A scanning radar stands on the flat top of the drone's nose. Your part is the cup that seats it and carries its dome.

The nose's top is z 0, 2.5 mm thick, with the radar's axis as centre. M4 x 12 screws come up through it at three points on a 44 mm circle, and end in threads in the radar's foot. The radar's body is 64 mm across and 22 mm high. Above it, from about z 34, an antenna sweeps a circle of 81 mm. Its lead comes down through the middle, with a plug 6.4 x 4.4 mm.

The dome is a plastic tube, 104 mm outside and 99 mm inside, bonded on with its lower edge at z 28. Radar and antenna weigh 0.42 kg and see 3 g. Full sun and rain, 20,000 a year.

ASA keeps its strength and colour in sunlight, bonds well and moulds cheaply, so the cup is an ASA moulding. At 3 g the radar pushes with only 12 N, and a 3 mm floor is enough. The three screws pass through nose and floor into the radar and clamp all of them together; 12 less 2.5 and 3 leaves 6.5 mm in the threads.

The side rises to z 28 and swells from 102 to just over 104 mm there, flush with the dome. That taper also lets the outside leave the mould, which parts at this shoulder. Inside the shoulder a lip stands 3 mm higher. At 98.9 mm across it centres the dome, leaves a thin glue line and laps the joint against rain.

A 14 mm hole in the floor passes the lead with its plug. The cup is about 95 mm wide inside, so the 64 mm body and the 81 mm sweep stay clear.

The inside has to come off the mould's core, so it widens upward as well, from 94.4 mm at the floor to 95.2 mm at z 24, about 1° a side. With a side only 3 mm thick at its foot it would start at 96 mm, narrow upward and catch the core by 0.4 mm all round.

The model, in CadQuery:

```python
"""Radar base."""

import cadquery as cq

BOND = 0.1
WALL = 2.5  # mouldings
RADAR_D = 104
RADAR_BASE = 28
SCANNER_PCD = 44

r = RADAR_D / 2
foot = r - 1
inner = r - 4.8

profile = (
    cq.Sketch()
    .polygon([
        (7, 0), (foot, 0), (r, RADAR_BASE - 4), (r + 0.1, RADAR_BASE),
        (r - WALL - BOND / 2, RADAR_BASE), (r - WALL - 0.1, RADAR_BASE + 3), (r - 4.2, RADAR_BASE + 3),
        (r - 4.4, RADAR_BASE - 4), (inner, 3), (7, 3), (7, 0),
    ])  # the inside widens upward, off the mould's core
    .vertices(cq.selectors.NearestToPointSelector((foot, 0, 0)))
    .fillet(3)
    .reset()
    .vertices(cq.selectors.NearestToPointSelector((inner, 3, 0)))
    .chamfer(0.6)
    .reset()
)

scanner_screws = (
    cq.Workplane("XY")
    .polarArray(SCANNER_PCD / 2, 90, 360, 3)
    .circle(4.5 / 2)
    .extrude(3)
)

base = (
    cq.Workplane("XZ")
    .placeSketch(profile)
    .revolve(360, (0, 0, 0), (0, 1, 0))
    .cut(scanner_screws)
)

result = base
```
